One sheet of a servo motor's stator core. The stack is 344 mm long and is bonded into an aluminium frame with a 168 mm bore at 20 °C. The frame goes on hot, and the epoxy cures at 150 °C. All sizes are from the motor's axis.

The rotor needs a 107 bore. It has four poles, each a 72° magnet arc, with about 0.7 T in the gap and 67 Hz at full speed. The winding needs 36 equal slots, and its 1.4 mm wires enter from the bore. Four steel bars, 10 wide and 3 thick, are welded along the back at 45, 135, 225 and 315°, seated at radius 80.8. Two 6 mm pins in the frame reach in to radius 81.5 at 270° and stop the core from turning. The core may run at 130 °C.

At 2,000 motors a year we need 688,000 sheets for every thousand motors, or about 1.38 million.

More than a million identical sheets a year call for a progressive die. I use M400-50A, 0.5 thick, which keeps loss moderate at 67 Hz; 688 sheets make the stack.

The slots widen outward so that the teeth stay parallel, 4.8 mm wide. Slot pitch at the bore is 9.3 mm, so 0.7 T in the gap becomes about 1.4 T in a tooth. The slots end in a 3.3 radius at 68.6 from the axis, which leaves 15 mm of back iron. Half a magnet's arc is 34 mm, so the field there is about 0.7 × 34 / 15 = 1.6 T. The bar notches cut this to 12 mm, but the steel bars fill them. The keyway stays open and leaves 12.7 mm to the nearest slots, so the field there is about 0.7 × 34 / 12.7 = 1.9 T. That is close to saturation, but only over some 6 mm of the path.

The slot mouth is 2.5 wide, enough for the wire, between tips 1 mm thick. The outside is 167.9, for the bond line. From 20 to 150 °C the frame's bore grows 0.25 more than the core, so the epoxy cures in a line of (0.1 + 0.25) / 2 = 0.18 a side. The frame then shrinks onto it, and still grips at 130 °C. The notches are 10.1 wide and the keyway is 6.3.

The model, in build123d:

```python
"""Lamination."""

from math import cos, radians, sin, tan
from build123d import *

FRAME_BORE = 168
PIN_D = 6
LAMINATION_T = 0.5
CORE_BORE = 107
SLOTS, SLOT_MOUTH, TOOTH_TIP, SLOT_R, SLOT_CENTRE = 36, 2.5, 1, 3.3, 65.3
SLOT_PITCH, SLOT_FOOT = 360 / SLOTS, CORE_BORE / 2 + TOOTH_TIP
BAR_ANGLES, BAR_W, BAR_T, BAR_SEAT, BAR_PLAY = (45, 135, 225, 315), 10, 3, 80.8, 0.1
KEYWAY_W = PIN_D + 0.3
CORE_D = FRAME_BORE - 0.1


def slope(angle):
    return tan(radians(angle))


def polar(radius, angle):
    return radius * cos(radians(angle)), radius * sin(radians(angle))


def slot_half_width(radius, inset=0):
    """The slot's sides run parallel to its teeth."""
    return (SLOT_R - inset) / cos(radians(SLOT_PITCH / 2)) - (SLOT_CENTRE - radius) * slope(SLOT_PITCH / 2)


def slot_room(foot, inset=0):
    """A slot along x, from the radius foot to its round bottom, less an inset."""
    dx, dy = polar(SLOT_R - inset, 90 + SLOT_PITCH / 2)
    w = slot_half_width(foot, inset)
    with BuildSketch() as room:
        with BuildLine():
            Polyline((SLOT_CENTRE + dx, dy), (foot, w), (foot, -w), (SLOT_CENTRE + dx, -dy))
            ThreePointArc((SLOT_CENTRE + dx, -dy), (SLOT_CENTRE + SLOT_R - inset, 0), (SLOT_CENTRE + dx, dy))
        make_face()
    return room.sketch


def core_outline(diameter):
    with BuildSketch() as outline:
        Circle(diameter / 2)
        with PolarLocations(BAR_SEAT, len(BAR_ANGLES), BAR_ANGLES[0]):
            Rectangle(2 * BAR_T, BAR_W + BAR_PLAY, align=(Align.MIN, Align.CENTER), mode=Mode.SUBTRACT)
        with Locations((0, -BAR_SEAT)):
            Rectangle(KEYWAY_W, 2 * BAR_T, align=(Align.CENTER, Align.MAX), mode=Mode.SUBTRACT)
    return outline.sketch


with BuildPart() as lamination:
    with BuildSketch():
        add(core_outline(CORE_D))
        Circle(CORE_BORE / 2, mode=Mode.SUBTRACT)
        with PolarLocations(0, SLOTS, SLOT_PITCH / 2):
            add(slot_room(SLOT_FOOT), mode=Mode.SUBTRACT)
        with PolarLocations(CORE_BORE / 2, SLOTS, SLOT_PITCH / 2):
            Rectangle(3 * TOOTH_TIP, SLOT_MOUTH, mode=Mode.SUBTRACT)
    extrude(amount=LAMINATION_T)

result = lamination.part
```
